The moving piece of a small linear stage joins a guide block, a lead screw nut and the customer's tool bracket. Zero is the middle of the block's top face; x runs along the travel, away from the motor.

- Block: 27 mm wide, four M3 threads 3.5 mm deep on 15 (x) × 20 mm. Its datum is the right side, seen from the motor (-y).
- Nut: axis 7.5 mm up, body 10.2 × 13 mm. Its flange is 22 mm across and 2 mm thick, with flats 13 mm apart at top and bottom and its corners rounded to 1.7 mm. Four 3.4 mm holes lie on a 16 mm circle, 30° either side of horizontal. It enters from the motor side and must shift at least 0.1 mm each way before tightening.
- Bracket: four M3 screws, also 15 × 20 mm. It must clear an end plate 15.5 mm up.
- Sensor flag: one M3 screw in the left side (+y), at x = 14.5 and 6 mm up.

Length is limited to 47 mm with screw heads. Loads: 39 N down, 100 N along the screw. Dry indoor use, 3,000 a year.

Block and bracket use the same 15 × 20 mm pattern, so their holes would coincide. I move the bracket's threads 7.5 mm along, half a pitch, which leaves 2.4 mm between the mouths of thread and counterbore. The block screws are M3 × 14, sunk 5.5 mm, and reach 3 mm into the block.

The body is 37 × 30 mm, milled from 6061-T6 bar with one set-up for each of four worked faces. Its top is 16.5 mm up, 1 mm over the end plate. A shoulder 4 mm deep is pushed against the block's datum side; the opposite lip, 0.5 mm deep, has 0.2 mm of play.

The nut's body has a 10.6 mm way. The flange pocket gives 0.15 mm each way, and its flats stop the nut turning while it is set. The pocket's floor takes thrust away from the motor, and the nut's screws take it the other way. The web under the pocket is 0.85 mm, less at the mouth, but carries no thrust.

A shallow recess in the side seats the flag.

The part in FreeCAD (millimetres):

```python
"""Carriage. Its origin is the middle of the face that sits on the block.

SEAT_Z, AXIS_Z, CARRIAGE_TOP, FLAG_TOP, FLAG_HOLE_Z and BLOCK_Z are heights over the underside of the stage's base, 21.5 below that origin.
"""

import FreeCAD as App
import Part
from FreeCAD import Vector
from math import atan2, cos, radians, sin, sqrt, tan

EDGE, CORNER_R = 0.4, 0.6  # broken edges and upright corners
LEAD_IN = 0.3  # chamfer where screws, nut and block enter
M3 = 3
M3_DRILL = 2.5
M3_CLEAR = 3.4
M3_CBORE = 6
TAP_RUN_OUT = 1  # drilled depth under a blind thread
DRILL_POINT = 140
WIDTH = 30
SEAT_Z = 8.5
BLOCK_W = 27
BLOCK_TOP = 13
BLOCK_PITCH = (15, 20)
AXIS_Z = 29
CARRIAGE_L, CARRIAGE_TOP = 37, 38
LIP_H, LIP_PLAY = 0.5, 0.2  # on the sensor side a lip covers the block's edge
SHOULDER_H = 4  # on the other side the MGN12 datum shoulder is pushed against the block
CARRIAGE_CBORE_DEPTH, LOAD_OFFSET, LOAD_THREAD = 5.5, 7.5, 6
FLAG_L, FLAG_TOP, FLAG_DEPTH, FLAG_R = 7.5, 32.5, 0.7, 2.5
FLAG_HOLE_INSET, FLAG_HOLE_Z, FLAG_THREAD = 4, 27.5, 5
NUT_WAY_D = 10.6  # it clears the nut's body, so that the nut can centre on the screw before it is tightened
NUT_POCKET_DEPTH, NUT_POCKET_PLAY, NUT_POCKET_R, NUT_THREAD = 1.8, 0.3, 1.7, 4.5  # the pocket clocks the flange by its flats
FLANGE_D = 22
FLANGE_W = 13
NUT_PCD, NUT_HOLE_ANGLE = 16, 30
BLOCK_Z = SEAT_Z + BLOCK_TOP


def corners(pitch_x, pitch_y):
    """The four places of a rectangular hole pattern."""
    return [(i * pitch_x / 2, j * pitch_y / 2) for i, j in ((-1, -1), (1, -1), (1, 1), (-1, 1))]


NUT_HOLES = corners(NUT_PCD * sin(radians(NUT_HOLE_ANGLE)), NUT_PCD * cos(radians(NUT_HOLE_ANGLE)))


def drill_point(d):
    return d / 2 / tan(radians(DRILL_POINT / 2))


def turned(*points):
    """A solid of revolution about Z from (radius, height) points."""
    profile = [Vector(r, 0, z) for r, z in points]
    face = Part.Face(Part.makePolygon(profile + profile[:1]))
    return face.revolve(Vector(0, 0, 0), Vector(0, 0, 1), 360)


def bore(d, depth):
    """A flat-bottomed or through hole with its lead-in."""
    r = d / 2
    return turned((0, 0), (r + LEAD_IN, 0), (r, -LEAD_IN), (r, -depth), (0, -depth))


def tapped(depth):
    """A blind M3 thread."""
    r, drill_r = M3 / 2, M3_DRILL / 2
    drilled = depth + TAP_RUN_OUT
    return turned(
        (0, 0), (r + LEAD_IN, 0), (r, -LEAD_IN), (r, -depth),
        (drill_r, -depth), (drill_r, -drilled), (0, -drilled - drill_point(M3_DRILL)),
    )


def counterbored(cbore_depth, depth, cbore_d=M3_CBORE, d=M3_CLEAR):
    r = cbore_d / 2
    return turned(
        (0, 0), (r + LEAD_IN, 0), (r, -LEAD_IN), (r, -cbore_depth),
        (d / 2, -cbore_depth), (d / 2, -depth), (0, -depth),
    )


def closed(half):
    """A wire from half an outline and the same half turned by 180 degrees."""
    edges = [curve.toShape() for curve in half]
    return Part.Wire(edges + [e.rotated(Vector(0, 0, 0), Vector(0, 0, 1), 180) for e in edges])


def rounded_rectangle(length, width, r):
    x, y = length / 2 - r, width / 2 - r
    m = r * sqrt(0.5)
    return closed([
        Part.LineSegment(Vector(x + r, -y, 0), Vector(x + r, y, 0)),
        Part.Arc(Vector(x + r, y, 0), Vector(x + m, y + m, 0), Vector(x, y + r, 0)),
        Part.LineSegment(Vector(x, y + r, 0), Vector(-x, y + r, 0)),
        Part.Arc(Vector(-x, y + r, 0), Vector(-x - m, y + m, 0), Vector(-x - r, y, 0)),
    ])


def flange_outline(grow=0):
    """The pocket for the nut's flange: a disc with two flats."""
    disc_r = (FLANGE_D + NUT_POCKET_PLAY) / 2 + grow
    flat = (FLANGE_W + NUT_POCKET_PLAY) / 2 + grow
    r = NUT_POCKET_R + grow
    # centre of the corner's fillet
    x = flat - r
    y = sqrt((disc_r - r) ** 2 - x ** 2)
    a = atan2(y, x)
    end_x, end_y = disc_r * cos(a), disc_r * sin(a)
    mid_x, mid_y = x + r * cos(a / 2), y + r * sin(a / 2)
    return closed([
        Part.LineSegment(Vector(flat, -y, 0), Vector(flat, y, 0)),
        Part.Arc(Vector(flat, y, 0), Vector(mid_x, mid_y, 0), Vector(end_x, end_y, 0)),
        Part.Arc(Vector(end_x, end_y, 0), Vector(0, disc_r, 0), Vector(-end_x, end_y, 0)),
        Part.Arc(Vector(-end_x, end_y, 0), Vector(-mid_x, mid_y, 0), Vector(-flat, y, 0)),
    ])


def flag_outline(grow=0):
    """The seat of a limit sensor's flag; only one corner of it lies on the carriage."""
    return rounded_rectangle(2 * (FLAG_L + grow), 2 * (FLAG_TOP + grow), FLAG_R + grow)


def pocket(outline, depth, edge):
    """A pocket and its chamfered mouth."""
    return [
        Part.Face(outline()).extrude(Vector(0, 0, -depth)),
        Part.makeLoft([outline().translated(Vector(0, 0, -edge)), outline(edge)], True, True),
    ]


top = CARRIAGE_TOP - BLOCK_Z
nut_face = App.Placement(Vector(-CARRIAGE_L / 2, 0, AXIS_Z - BLOCK_Z), App.Rotation(Vector(0, 1, 0), -90))
flag_face = App.Placement(Vector(CARRIAGE_L / 2, WIDTH / 2, -BLOCK_Z), App.Rotation(Vector(0, 1, 1), 180))

outline = rounded_rectangle(CARRIAGE_L, WIDTH, CORNER_R).translated(Vector(0, 0, -SHOULDER_H))
carriage = Part.Face(outline).extrude(Vector(0, 0, top + SHOULDER_H))
carriage = carriage.makeChamfer(EDGE, [e for e in carriage.Edges if e.CenterOfMass.z > top - 0.01])

# seat for the block, between shoulder and lip
seat_corner = Vector(-CARRIAGE_L / 2, -BLOCK_W / 2, -SHOULDER_H)
carriage = carriage.cut(Part.makeBox(CARRIAGE_L, BLOCK_W + LIP_PLAY, SHOULDER_H, seat_corner))
carriage = carriage.cut(Part.makeBox(CARRIAGE_L, WIDTH, SHOULDER_H, seat_corner - Vector(0, 0, LIP_H)))
carriage = carriage.removeSplitter()
shoulder_edge = [
    e for e in carriage.Edges
    if abs(e.CenterOfMass.y + BLOCK_W / 2) < 0.01 and abs(e.CenterOfMass.z + SHOULDER_H) < 0.01
]
carriage = carriage.makeChamfer(LEAD_IN, shoulder_edge)

# screws into the block and threads for the load
for x, y in corners(*BLOCK_PITCH):
    carriage = carriage.cut(counterbored(CARRIAGE_CBORE_DEPTH, top).translated(Vector(x, y, top)))
    carriage = carriage.cut(tapped(LOAD_THREAD).translated(Vector(x + LOAD_OFFSET, y, top)))

# nut
nut_tools = pocket(flange_outline, NUT_POCKET_DEPTH, LEAD_IN)
nut_tools.append(bore(NUT_WAY_D, CARRIAGE_L).translated(Vector(0, 0, -NUT_POCKET_DEPTH)))
for x, y in NUT_HOLES:
    nut_tools.append(tapped(NUT_THREAD).translated(Vector(x, y, -NUT_POCKET_DEPTH)))
for tool in nut_tools:
    carriage = carriage.cut(tool.transformed(nut_face.toMatrix()))

# limit sensor's flag
flag_tools = pocket(flag_outline, FLAG_DEPTH, EDGE)
flag_tools.append(tapped(FLAG_THREAD).translated(Vector(FLAG_HOLE_INSET, FLAG_HOLE_Z, -FLAG_DEPTH)))
for tool in flag_tools:
    carriage = carriage.cut(tool.transformed(flag_face.toMatrix()))

result = carriage.removeSplitter()
Part.show(result)
```
